This plate is the moving part of a spring-applied brake: springs press it on a friction disc, and a magnet draws it back by 0.15 mm. Seen along the axis, the magnet is 70 mm across, with pole rings of 18 to 37 and 53 to 70 mm diameter and a 4 mm back. Six springs of 31.7 N push at 30.5 mm radius, at 15° and every 60° on. Six 5.5 mm spacers stand at the same radius at 0°, 60° and so on, and must take the plate's 1.65 N m. A hub of 23.8 mm turns in the middle, a pair of wires passes at 90° and 32 mm radius, and a fixed rib 8.2 mm wide reaches in to 30.4 mm at 270°. It works at 120 °C; 30,000 are made a year.

The plate must carry flux, lie flat and let go quickly when the current stops. Low-carbon DC01 does that. It is blanked, ground on both faces and zinc plated.

The thickness is 3.8 mm. Where the flux leaves the inner pole, the plate offers π x 37 x 3.8 = 442 mm² of iron, close to the 465 mm² in the magnet's 4 mm back, so neither chokes the other early.

A 25 mm bore clears the hub. The spacers run in 5.7 mm holes, which leaves 0.2 mm to slide. Closed holes would leave a rim of 1.65 mm, too thin to punch well in this sheet, so each opens to the edge through a 4 mm neck that a spacer cannot pass. Even if one spacer took all the torque, it would bear only 1,650 / 30.5 = 54 N.

Two more notches clear the wires and the rib.

CAD program (CadQuery, mm):

```python
"""Armature."""

import math
import cadquery as cq

WIRE_R = 30
WIRE_BORE = 3
MIDDLE_DOWEL = (0, -34.5)
BRAKE_D = 70
BRAKE_PCD = 61
BRAKE_BORE = 25
ARMATURE_T = 3.8
SPACER_D = 5.5
SPACER_PLAY = 0.2
PLATE_ANGLES = (0, 120, 240)
MOUNT_ANGLES = (60, 180, 300)
KEY_RIB_W, KEY_RIB_PLAY = 8.2, 1


def polar(r, angle):
    return (r * math.cos(math.radians(angle)), r * math.sin(math.radians(angle)))


def brake_places(angles):
    return [polar(BRAKE_PCD / 2, angle) for angle in angles]


def notched_disc(thickness, notches=()):
    """The brake's outline, with notches (angle, width, radius at which the notch's round end is centred); one passes the housing's rib."""
    disc = cq.Workplane("XY").circle(BRAKE_D / 2).extrude(thickness)
    for angle, width, radius in (*notches, (270, KEY_RIB_W + KEY_RIB_PLAY, -MIDDLE_DOWEL[1] - KEY_RIB_PLAY / 2)):
        notch = (
            cq.Workplane("XY")
            .pushPoints([polar(radius + 5, angle)])
            .slot2D(10 + width, width, angle)
            .extrude(thickness)
        )
        disc = disc.cut(notch)
    return disc


WIRE_NOTCH = (90, WIRE_BORE + 2.5, WIRE_R + 1)
SPACER_ANGLES = (*PLATE_ANGLES, *MOUNT_ANGLES)


def armature():
    """Six keyholes take the torque to the spacers, and keep those of the mounting screws captive."""
    disc = notched_disc(
        ARMATURE_T,
        [WIRE_NOTCH, *((angle, SPACER_D - 1.5, BRAKE_PCD / 2) for angle in SPACER_ANGLES)],
    )
    keyholes = (
        cq.Workplane("XY")
        .pushPoints(brake_places(SPACER_ANGLES))
        .circle((SPACER_D + SPACER_PLAY) / 2)
        .extrude(ARMATURE_T)
    )
    bore = cq.Workplane("XY").circle(BRAKE_BORE / 2).extrude(ARMATURE_T)
    return disc.cut(keyholes).cut(bore)


result = armature()
```
